Inside a wheel motor the wound stator stands still on the axle while the magnets turn round it. The part wanted joins stator to axle.

Positions run along the axle from the face of its collar, positive away from the collar:
- Axle seat: 22 in diameter, from 0 to +22.
- Stator: bore 70, from -13 to +1. A keyway 3 wide and 2.3 deep in its bore sets its angle. Its coils begin at radius 40.
- A rotating boss, 42 in diameter, reaches up to -1 inside the stator.
- A sensor board rests at +6 on three M3 screws at radius 27, the first 30° counter-clockwise from the keyway, seen from the board's side, and the rest 120° apart. The angle between board and stator must stay fixed.
- Torque: 5.3 N m at the peak. The part may run 80 K warmer than at assembly.

80 a year.

The boss takes up the middle of the stator, so the hub is a cup: a 6 mm web on the axle, and a skirt with a 4 mm wall that reaches back over the boss with 10 to spare. It is turned from 6061-T6, with stator seat and bore cut in one chucking so that the air gap stays even.

The bore is 0.06 under the axle. Over a web only 6 long that still holds about 50 N m. Aluminium outgrows steel by 0.02 on this diameter at 80 K, which leaves about 34 N m, well above the 5.3 asked.

The stator is pressed on with 0.08 against a shoulder at +1. The shoulder's radius of 38 stays inside the coils. A reamed 3 mm hole through the skirt takes a pin for the keyway. The board's M3 threads are in the same piece, so the angle can't drift.

CAD program (CadQuery, mm):

```python
"""Stator hub. z runs along the axle as in the brief, but the face of the axle's collar lies at z = 31."""

import cadquery as cq

PRESS = 0.08
LIGHT_PRESS = 0.06
AXLE_COLLAR_Z = (28, 31)
AXLE_SEAT_D = 22
STATOR_BORE_R = 35
STACK_Z = (18, 32)
STATOR_PIN, STATOR_PIN_Z = (3, 6), 21.5  # it clocks the stator's teeth to the Hall sensors
HALL_Z = 37
HALL_SCREW_R = 27

STATOR_SEAT_R, STATOR_HUB_BORE_R = STATOR_BORE_R + PRESS / 2, (AXLE_SEAT_D - LIGHT_PRESS) / 2
STATOR_HUB_OUTSIDE = [(STATOR_SEAT_R, STACK_Z[0]), (STATOR_SEAT_R, STACK_Z[1]), (STATOR_BORE_R + 3, STACK_Z[1]), (STATOR_BORE_R + 3, HALL_Z)]
STATOR_HUB_INSIDE = [(STATOR_HUB_BORE_R, HALL_Z), (STATOR_HUB_BORE_R, AXLE_COLLAR_Z[1]), (STATOR_BORE_R - 4, AXLE_COLLAR_Z[1]), (STATOR_BORE_R - 4, STACK_Z[0])]
HALL_SCREW_ANGLES = (30, 150, 270)

hub = (
    cq.Workplane("XZ")
    .polyline(STATOR_HUB_OUTSIDE + STATOR_HUB_INSIDE)
    .close()
    .revolve(360, (0, 0, 0), (0, 1, 0))
)

# Chamfers: both rims at the bottom, the outer rim at the top, the bore's mouth at the collar
hub = hub.faces("<Z").edges().chamfer(0.5)
hub = hub.faces(">Z").edges(cq.selectors.RadiusNthSelector(-1)).chamfer(0.5)
hub = hub.edges(cq.selectors.RadiusNthSelector(0)).edges("<Z").chamfer(0.5)

# Tapped holes for the Hall sensors' screws
hall_screws = (
    cq.Workplane("XY", origin=(0, 0, HALL_Z))
    .polarArray(HALL_SCREW_R, HALL_SCREW_ANGLES[0], 360, len(HALL_SCREW_ANGLES))
    .circle(3 / 2)
    .extrude(AXLE_COLLAR_Z[1] - HALL_Z)
)

# Reamed hole for the stator's pin
pin_hole = (
    cq.Workplane("YZ", origin=(STATOR_BORE_R - 4 + 4.1, 0, STATOR_PIN_Z))
    .circle(STATOR_PIN[0] / 2)
    .extrude(-4.5)
)

result = hub.cut(hall_screws).cut(pin_hole)
```
